- Job: joins five legs of a rolling stool to its central column.
- Datum: the plane where the column measures 50 mm across; z points up.
- Column: steel cone, 1:20 on the diameter, narrowing downward. It drops in from above, must lock under the sitter's weight and come out with a mallet.
- Legs: five, at 72°. Each is a steel channel butted against the outside from about z = −7 to −34, and 28 mm wide at its lower edge. They are welded on, and the torch needs room between them.
- Load: 1110 N down with 167 Nm of tilt from the column; up to 196 Nm from one leg.
- Indoors, wiped with disinfectant; the joined base is given a bright finish.
- 50,000 a year.

The column fixes the bore, so what remains is the length, the outside and how to cut the taper.

I turn the hub from S235 tube, which welds readily, and chrome it with the finished base. It is 40 mm long. That covers the full height of the legs and gives the cone a long seat against tilt. The leg welds pull the bore out of round, so I turn the taper 0.3 mm under size on the diameter and ream it to the drawn size after welding, before the chrome.

The outside is 55 mm. Five legs, each taking about 29 mm of arc, leave roughly 5 mm between neighbours for the torch. The wall is 2.5 mm near the top and 3.5 mm at the bottom. With friction of 0.15, 1110 N wedges the cone with 1110/0.175 = 6.3 kN, or 1.0 MPa over the bore. That is about 10 MPa of hoop stress, so the wall is there for the welds and the tilt.

The top 0.5 mm of the bore opens out to 51 mm to guide the column in.

The model, in FreeCAD:

```python
"""Hub. z = 0 is the floor; the brief's datum, where the column measures 50 mm across, is at HUB_TOP."""

import FreeCAD as App
import Part
from FreeCAD import Vector

HUB_D, HUB_Z, HUB_TOP = 55, 109, 149  # outside diameter, lower end, top end
TAPER, WEDGE = 1 / 20, 0.04
TUBE_D = 50


def turned(*points):
    """A round piece from its (radius, z) outline."""
    outline = [Vector(r, 0, z) for r, z in points]
    face = Part.Face(Part.makePolygon(outline + outline[:1]))
    return face.revolve(Vector(0, 0, 0), Vector(0, 0, 1), 360)


def tube_cone(z):
    return (TUBE_D - (HUB_TOP - z) * TAPER) / 2


result = turned(
    (tube_cone(HUB_Z) - WEDGE / 2, HUB_Z),
    (HUB_D / 2, HUB_Z),
    (HUB_D / 2, HUB_TOP),
    (tube_cone(HUB_TOP) + 0.5, HUB_TOP),
    (tube_cone(HUB_TOP - 0.5) - WEDGE / 2, HUB_TOP - 0.5),
)
Part.show(result)
```
